Under this cover, on the outside of a robot's connector plate, sit a small circuit board and the lithium cell that keeps the encoders' memory. A fitter must be able to change the cell without opening the pedestal. Take the plate's face at the cover's centre as datum. The board is 54 × 38 mm, centred at y = −3.5 mm, and its top is 6.6 mm up, with screw heads to 9.6 mm. A grommet 9 mm across lies at y = +19 mm. M3 threads are at x = ±36.5 mm. The cell is 26.2 mm across, 50 mm long and weighs 55 g; it should come away with the cover. A socket's flange begins at y = +27.5 mm, and the plate ends at x = ±41 mm. Expect dust, spatter and 45 °C. Sixty are needed yearly.

The cover has to be both housing and cell holder. Printed in PA12 powder, it gets its clips in one piece with no mould to pay for at 60 a year, and the nylon is tough enough for them to flex.

The room inside is 58 × 48 × 48 mm with 2.5 mm walls, which clears the board and the grommet. The outside is 53 mm high, so its edge is 1 mm short of the socket's flange. Two ears 3 mm thick carry the screws and end at x = ±40.5 mm, within the plate.

Two clips, each 6 mm wide and 30 mm apart, hang from the roof. Their jaws reach 4 mm past the cell's middle, which leaves a mouth of 2 × √(13.1² − 4²) = 25 mm. Each jaw gives 0.6 mm as the cell snaps in. The cell hangs 19 mm above the plate, clear of the board and its leads.

CAD program (build123d, mm):

```python
"""Battery cover."""

from build123d import *

CLEARANCE = {3: 3.4, 4: 4.5, 5: 5.5, 6: 6.6, 8: 9, 10: 11, 12: 13.5, 16: 17.5, 20: 22}
BATTERY_ROOM = (58, 48, 48)
BATTERY_WALL = 2.5
BATTERY_BOLTS = 73
CELL, CELL_CLIPS, CELL_CLIP, CELL_CATCH = (26.2, 50), 30, 6, 4  # ER26500
DOWN = (Align.CENTER, Align.CENTER, Align.MAX)


def lifted(places, by):
    return [place * Pos(0, 0, by) for place in places]


def holes(places, d, depth):
    with Locations(*places):
        Cylinder(d / 2, depth, align=DOWN, mode=Mode.SUBTRACT)


BATTERY_SCREWS = [Pos(x * BATTERY_BOLTS / 2, 0) for x in (-1, 1)]
CELL_AXIS = BATTERY_ROOM[2] - CELL[0] / 2 - BATTERY_WALL

(wide, high, deep), wall, d = BATTERY_ROOM, BATTERY_WALL, CELL[0]
with BuildPart() as cover:
    with BuildSketch():
        RectangleRounded(wide + 2 * wall, high + 2 * wall, 2 * wall)
    extrude(amount=deep + wall)
    fillet(cover.edges().group_by(Axis.Z)[-1], wall)
    with BuildSketch():
        SlotCenterToCenter(BATTERY_BOLTS, 8)
    extrude(amount=3)
    with BuildSketch():
        RectangleRounded(wide, high, wall)
    extrude(amount=deep, mode=Mode.SUBTRACT)
    with BuildSketch(*(Plane.YZ.offset(x * CELL_CLIPS / 2) for x in (-1, 1))):
        with Locations((0, CELL_AXIS)):
            Circle(d / 2 + 2)
            Rectangle(d / 2, deep - CELL_AXIS, align=(Align.CENTER, Align.MIN))
            Circle(d / 2, mode=Mode.SUBTRACT)
        Rectangle(high, 2 * (CELL_AXIS - CELL_CATCH), mode=Mode.SUBTRACT)
    extrude(amount=CELL_CLIP / 2, both=True)
    holes(lifted(BATTERY_SCREWS, 3), CLEARANCE[3], 3)

result = cover.part
```
